Design one of the two crossed blades of a pair of kitchen shears, 30,000 a year. The datum is the pivot centre: x toward the tip, y toward this blade's edge. The other blade lies against it at z = 0, on the +z side.

- It turns on a 6.9 mm pin. A 14 mm disc spring presses its outer face with 110 N.
- Shut, the other blade's back passes (57, 6.8) and (85.5, -3.4), and its edge (38, -6.4) and (85.5, -5.9). Neither edge may stick out. The edges must touch where they cross, over at least 60 mm.
- The other shank has a nut-cracking tooth at (-31.5, -2) and a stop flat on y = 0, x = -45.6 to -48, centred on z = 0.
- A resin loop is moulded round the rear: a bar to x = -162, a post there, and a front wall rising from (-39.5, 26.5) to (-65, 65).

Up to 200 N acts on the loop, as far back as (-162.5, 52.5). Expect salt, acid and hot washing.

The edge needs hardness and the kitchen needs stainless, so this is 420 strip, 2.5 mm thick, blanked, cranked, bowed, hardened and then ground.

The hole is 7 mm, which leaves 0.1 mm of play on the pin. The blade is about 2.3 mm thick under the disc and thins to 1.4 mm at the tip. Its bow makes it a leaf spring that the disc pulls nearly flat, so the edges touch where they cross. The model shows it as it sits when shut, with 0.12 mm of bow left between ride and tip. It must be pressed to a free bow of 0.6 mm: made to the model's 0.12 mm, it would have too little spring to hold the edges together. The edge lies 0.6 mm inside the other blade's back when shut, and is sharp for 72 mm.

Behind the pivot a smooth recess, 5 mm deep, holds the nut against the tooth. There the shank is 12.4 mm deep, and 200 N at 143 mm gives 200 x 143 / (2.3 x 12.4² / 6) = about 490 MPa, well below yield. The crank centres the shank on z = 0, so its lug meets the stop squarely.

The tang runs the length of the loop's bar, with a leg in the post and a spur in the wall. Resin keys through a 5 mm hole.

The model, in CadQuery:

```python
"""Front blade."""

import math
import cadquery as cq


def tan(degrees):
    return math.tan(math.radians(degrees))


STRIP_T, GRIND_STOCK = 2.5, 0.1
BLADE_T = STRIP_T - 2 * GRIND_STOCK
TAPER_X, TIP_T = 8, 1.4  # the outer face is ground thinner from the washer to the tip
EDGE_BEVEL = (0, 40)
FRONT_RELIEF, FRONT_CHAMFER = (-0.6, 19), (-0.9, 35)  # behind the edge, and along the back
TIP_X, TIP_R, SHOULDER_R = 85.5, 0.8, 2
FRONT_EDGE = [(-13, 8.5), (57, 6.2), (TIP_X, -4)]  # arcs through three points
FRONT_BACK = [(-12, -13), (38, -7), (TIP_X, -6.5)]
EDGE_X = 13  # both edges are sharp from here to the tip
HEEL = (10.5, 10.5, 2)  # the front bevel starts just beyond, at a step
RECESS = [(-24, 5, 6), (-40, 5, 10), (-44.5, 0, 2)]  # smooth jaw of the cracker
LUG = [(-49.5, 0, 2), (-52.5, 9, 3)]  # the flats on Y = 0 meet as the closing stop
TANG = [(-66, 9.5, 30), (-160.5, 11, 2), (-160.5, 48, 1.8), (-156.5, 48, 1.8), (-156.5, 14.5, 6), (-115, 17, 100), (-54, 20, 7)]
SPUR = [(-60, 48, 1.6), (-56.5, 49, 1.6), (-44, 26, 3), (-45.5, 21.2, 1.5)]
TANG_HOLE_AT, TANG_HOLE_D = (-52.5, 15.5), 5  # the resin keys through it
CRANK_X, CRANK_ANGLE = -33, 7  # behind this line the shanks are cranked into one plane
CRANK_END_X = CRANK_X - BLADE_T / 2 / tan(CRANK_ANGLE)
RIDE_END, RIDE_SLANT, RIDE_R = 24, 35, 20  # the ground ride fades out, with a radius, at a slanted line across the shank
RIDE_X = -12
BOW = 0.12  # the bow's height as the blade sits when shut; it is pressed to 0.6
BOW_ARC = [(RIDE_X, 0), ((RIDE_X + TIP_X) / 2, -BOW), (TIP_X, 0)]
PIVOT_HOLE_D = 7
FAR = 200


def three_point_arc(points):
    return cq.Edge.makeThreePointArc(*[cq.Vector(x, y, 0) for x, y in points])


def stretch(arc, x0, x1):
    """Three points of the same circle, from x0 to x1."""
    circle = three_point_arc(arc)
    c, r = circle.arcCenter(), circle.radius()
    return [(x, c.y - math.copysign(math.sqrt(r**2 - (x - c.x) ** 2), c.y)) for x in (x0, (x0 + x1) / 2, x1)]


def rounded(face, corners):
    for x, y, radius in corners:
        corner = min(face.Vertices(), key=lambda v: (v.Center() - cq.Vector(x, y, 0)).Length)
        face = face.fillet2D(radius, [corner])
    return face


def outline(corners, edge, back, heel_r):
    """A blade's profile: from the shoulder round shank and tang, along the edge to the tip, and home along the back."""
    wire = (
        cq.Workplane("XY")
        .polyline([back[0], *[c[:2] for c in corners], edge[0]])
        .threePointArc(edge[1], edge[2])
        .lineTo(*back[2])
        .threePointArc(back[1], back[0])
        .wire()
        .val()
    )
    return rounded(
        cq.Face.makeFromWires(wire),
        [*corners, (*edge[0], heel_r), (*edge[-1], TIP_R), (*back[-1], TIP_R), (*back[0], SHOULDER_R)],
    )


def wheel_pass(path, *section):
    """What a wheel of that section (inward, z) takes off along a path that has the metal on its right."""
    tangent = path.tangentAt(0)
    inward = tangent.cross(cq.Vector(0, 0, 1))
    plane = cq.Plane(origin=path.startPoint(), xDir=inward, normal=tangent * -1)
    return cq.Workplane(plane).polyline(section).close().sweep(path)


def bevel(path, z, angle):
    width = (BLADE_T + z) / tan(angle) + 0.5
    return wheel_pass(path, (-0.5, z + 0.5 * tan(angle)), (width, z - width * tan(angle)), (-0.5, z - width * tan(angle)))


profile = outline(RECESS + LUG + TANG + SPUR + [HEEL], stretch(FRONT_EDGE, EDGE_X, TIP_X), FRONT_BACK, HEEL[2])
front_edge = three_point_arc(stretch(FRONT_EDGE, HEEL[0] + 0.8, TIP_X + 4))
back_line = three_point_arc(stretch(FRONT_BACK, TIP_X + 4, FRONT_BACK[0][0] - 4))

# seen from the edge: the bow, the ride and the crank
side = (
    cq.Workplane("XZ", origin=(0, FAR, 0))
    .moveTo(*BOW_ARC[0])
    .threePointArc(BOW_ARC[1], BOW_ARC[2])
    .lineTo(TIP_X, -TIP_T)
    .lineTo(TAPER_X, -BLADE_T)
    .lineTo(CRANK_X - GRIND_STOCK / tan(CRANK_ANGLE), -BLADE_T)
    .lineTo(CRANK_END_X, -STRIP_T / 2)
    .lineTo(-FAR, -STRIP_T / 2)
    .lineTo(-FAR, STRIP_T / 2)
    .lineTo(CRANK_END_X, STRIP_T / 2)
    .lineTo(CRANK_X, GRIND_STOCK)
    .lineTo(RIDE_X, GRIND_STOCK)
    .close()
    .extrude(2 * FAR)
)

ride = (
    cq.Workplane("XZ", origin=(0, FAR, 0))
    .center(FAR / 2 - RIDE_END - RIDE_R, RIDE_R)
    .slot2D(FAR, 2 * RIDE_R)
    .extrude(2 * FAR)
    .rotate((0, 0, 0), (0, 0, 1), -RIDE_SLANT)
)

holes = (
    cq.Workplane("XY", origin=(0, 0, -STRIP_T))
    .circle(PIVOT_HOLE_D / 2)
    .moveTo(*TANG_HOLE_AT)
    .circle(TANG_HOLE_D / 2)
    .extrude(2 * STRIP_T)
)

result = (
    cq.Workplane(obj=profile.translate(cq.Vector(0, 0, -STRIP_T)))
    .extrude(2 * STRIP_T)
    .intersect(side)
    .cut(ride)
    .cut(holes)
    .cut(bevel(front_edge, *FRONT_RELIEF))
    .cut(bevel(front_edge, *EDGE_BEVEL))
    .cut(bevel(back_line, *FRONT_CHAMFER))
)
```
